We need the top member of the cradle that carries a rock drill's feed beam. The cradle pivots on a cross pin; use its axis as datum.

Two upright side plates, 12.7 mm thick and 228.6 mm apart, end 151 mm above the pin. Their top edges run from 430 mm ahead of it to 1,030 mm behind. Two seats for the feed's clamps rest on your part, centred 315 mm ahead and 845 mm behind, each 418 mm long and 332 mm wide. Their bolts are 147 mm from the centreline. A cylinder lies below, with its top 143 mm above the pin.

There is no floor near the pin. With the feed rolled on its side, your part alone must resist 4 kN m of sideways bending there. Sixty a year, used in spray and dust.

A flat plate, 1,460 × 254 × 9.5 mm, covers both side plates to their outer faces. It is laser-cut from S355, welded along the sides and painted.

Sideways bending decides the section. Beside the pin, only this plate ties the two sides together. Taken alone, it sees 4,000,000 / (9.5 × 254² / 6) = 39 MPa, so it has ample reserve for knocks and for the welds.

The plate has no holes. The clamp bolts are 147 mm from the centreline and this plate ends at 127 mm, so they pass outside it and can be reached from below. Nothing hangs from its underside, because the cylinder is only 8 mm away.

The plate runs unbroken from one clamp seat to the other; the front seat overhangs its end by 94 mm and the rear one by 24 mm. Square corners are enough, as the ends are flush with the side plates.

The part in OpenSCAD (millimetres):

```openscad
// Cradle top. x runs rearward from the pin's axis, y from the centreline; z = 0 is the plate's underside, 151 mm above the pin.

$fn = 96;

T10 = 9.53;
T13 = 12.7;
CRADLE_IN = 114.3;
CRADLE_XS = [-430, 1030];

module rect(u0, u1, v0, v1) {
    translate([u0, v0]) square([u1 - u0, v1 - v0]);
}

linear_extrude(height = T10)
    rect(CRADLE_XS[0], CRADLE_XS[1], -CRADLE_IN - T13, CRADLE_IN + T13);
```
